A sloping sheet-metal hatch rests on a painted hood, and we need something between them so that it sits quietly and doesn't scrape the paint when it slides off rearward. The hatch is 2 mm sheet, 450 mm wide. Your part stays on its underside.

From the line where the hatch meets the hood's rear face, measured up the slope: the hatch starts at −7 mm and bends into a flange under the deck at 361 mm. The hood's top edges are 2 mm sheet, flush with the hatch's sides and along the rear, and lie 6 mm below its underside. The front needs no support.

The middle must stay open: a stop button's 92 mm carrier sits there, 150 mm up, and a cable spout passes 78 mm left of centre, 289 mm up. The edge of your part is visible. One per robot, 20 robots a year.

The 6 mm gap sets the thickness, and the three supported edges set the shape: a flat U, open at the front, routed from 6 mm black ABS sheet and bonded under the hatch. A laser would melt and char the edge that shows, and ABS gives off poisonous fumes when it burns. The plastic slides on the paint without bare metal on metal, and its cut edge shows as a dark line.

The arms are 20 mm wide. The hood's edges are only 2 mm thick, so most of that width is glue area, and it also stiffens the thin sheet along its free edges. The inside is 410 mm wide, well clear of the button's carrier and the spout.

The U starts flush with the hatch's lower edge at −7 mm and stops at 358.7 mm, 2 mm short of the bend, so it doesn't ride up on the bend's radius. The inner corners have 5 mm radii.

The model, in build123d:

```python
"""Lid frame."""

import math
from build123d import *

HALF = 225  # half the body's width
SLOPE, LID_Z = 43, 587  # the lid's angle, and its height above the floor at the hood's rear face
LID_LIP, LID_FRAME, LID_FRAME_W = 7, 6, 20
DECK_Z = 833


def outline(corners, plane=Plane.XY):
    """A sketch through the corners (x, y); a third number rounds that corner."""
    with BuildSketch(plane) as sketch:
        Polygon(*[c[:2] for c in corners], align=None)
        for x, y, *radius in corners:
            if radius:
                fillet(sketch.vertices().sort_by_distance((x, y, 0))[0], radius[0])
    return sketch.sketch


def mirrored(right):
    """The corners of an outline that is the same on both sides, from those of its right side."""
    return [*right, *[(-c[0], *c[1:]) for c in reversed(right)]]


RISE = math.tan(math.radians(SLOPE))
LID_KNEE = (DECK_Z - LID_Z) / RISE
LID_LENGTH = math.hypot(LID_KNEE, DECK_Z - LID_Z)

end, inner = LID_LENGTH - 2, HALF - LID_FRAME_W
with BuildPart() as strip:
    extrude(outline(mirrored([(HALF, -LID_LIP), (HALF, end), (inner, end), (inner, LID_FRAME_W - LID_LIP, 5)])), LID_FRAME)

result = strip.part
```
